- Job: carry 100 bare dies, 3.8 x 2.9 mm and 0.1 to 0.6 mm thick, for picking by row and column, and cover the tray below.
- Datum: middle of the foot, z up; all neighbours are centred on it.
- Nest and clip: 50.8 ±0.25 mm square outline, with the corner at -x, +y cut at 45 degrees.
- Tray below: a square boss, 45.8 mm at its base (z = -0.38) with 0.4 mm corners and 2 degrees of draft. Its top, at z = 1.27, must be covered without a gap. Its open pockets lie within 18.02 mm of the x axis.
- Tray above: a matching hollow, 46.05 mm square at the mouth, 1.27 mm deep, 2 degrees of draft.
- Height: 4.3 mm at most.
- Load: 20 N on the middle, standing on its foot.
- Surroundings: ultrasonic washing, storage to 70 °C, 10^4 to 10^11 ohms.
- Quantity: 500,000 a year.

A die 0.1 mm thick must not creep over a divider, so the recess ceiling lands on the boss below. The recess is 46.05 mm square at its mouth and 1.27 mm deep. Thin dies can cling to a smooth ceiling and come away when the tray is lifted, so the mould face for the ceiling is given a fine spark-eroded texture, about Ra 2 µm. That is far too shallow to let a 0.1 mm die through, and the ceiling faces the way the mould opens, so the texture doesn't drag.

Half a million trays with 100 pockets each call for injection moulding. Static-dissipative polycarbonate conducts throughout, so there is no coating for washing to remove.

Pockets are 3.94 x 3.05 mm at the floor, leaving about 0.15 mm of clearance, and 0.76 mm deep. Five degrees of draft guides the die and frees the mould. Ten by ten at 4.54 x 3.65 mm pitch leaves two plain strips.

Recess, a 1.91 mm floor and pocket add up to 3.94 mm. Under 20 N the floor sags about 0.3 mm, clear of the bench.

The platform rises 1.65 mm, more than the hollow above is deep, so the rims never meet first. The gate sits under one strip, clear of the pockets below, in a seat 0.25 mm deep that keeps the trimmed sprue from standing proud.

The part in build123d (millimetres):

```python
"""Tray. One moulding; the origin is the middle of its foot."""

from math import radians, tan
from build123d import *

SIDE = 50.8  # at the foot, which enters the nest
RIM_H = 2.29
CORNER_R = 0.8
INDEX_CUT = 2.3  # legs of the 45 degree index corner
RIM_DRAFT = 1
PLATFORM = 45.8  # at the ledge
PLATFORM_H = 1.65
PLATFORM_R = 0.4
DRAFT = 2  # platform and recess
ROOT_R = 0.25  # eases the neck to the rim and stays under the next tray's foot
RECESS_H = 1.27
RECESS = PLATFORM + 0.25  # at its mouth; with the draft, 0.28 of play in all
# The ceiling has a fine spark-eroded texture against die cling; it is drawn smooth
POCKET = (3.94, 3.05, 0.76)
POCKET_DRAFT = 5
POCKET_R = 0.13
COLUMNS, ROWS = 10, 10
PITCH = (4.54, 3.65)
STRIP_Y = 20.4  # middle of the plain strips
GATE_SEAT_D, GATE_SEAT_H = 4.4, 0.25  # sunk so that the trimmed sprue cannot stand proud


def facing_down(z):
    return Plane(origin=(0, 0, z), x_dir=(1, 0, 0), z_dir=(0, 0, -1))


rim_h = RIM_H
pocket = POCKET
pitch = PITCH

length, width, depth = pocket
with BuildPart() as tray:
    # Rim, widest at the foot, where the mould parts; index corner at -x, +y
    with BuildSketch() as outline:
        Rectangle(SIDE, SIDE)
        index, *corners = outline.vertices().sort_by_distance((-SIDE, SIDE, 0))
        fillet(corners, CORNER_R)
        chamfer(outline.vertices().sort_by_distance(index)[0], INDEX_CUT)
    extrude(amount=rim_h, taper=RIM_DRAFT)

    # Platform
    with BuildSketch(Plane.XY.offset(rim_h)):
        RectangleRounded(PLATFORM, PLATFORM, PLATFORM_R)
    extrude(amount=PLATFORM_H, taper=DRAFT)
    ledge = tray.faces().filter_by(Plane.XY).sort_by(Axis.Z)[1]
    fillet(ledge.inner_wires()[0].edges(), ROOT_R)

    # Stacking recess
    with BuildSketch():
        RectangleRounded(RECESS, RECESS, PLATFORM_R)
    extrude(amount=RECESS_H, taper=DRAFT, mode=Mode.SUBTRACT)

    # Gate seat
    with BuildSketch(Plane.XY.offset(RECESS_H)), Locations((0, STRIP_Y)):
        Circle(GATE_SEAT_D / 2)
    extrude(amount=GATE_SEAT_H, taper=DRAFT, mode=Mode.SUBTRACT)

    # Die pockets, sharp round the floor so that a die lies flat
    flare = depth * tan(radians(POCKET_DRAFT))
    with BuildSketch(facing_down(rim_h + PLATFORM_H)):
        with GridLocations(*pitch, COLUMNS, ROWS):
            RectangleRounded(length + 2 * flare, width + 2 * flare, POCKET_R + flare)
    extrude(amount=depth, taper=POCKET_DRAFT, mode=Mode.SUBTRACT)

result = tray.part
```
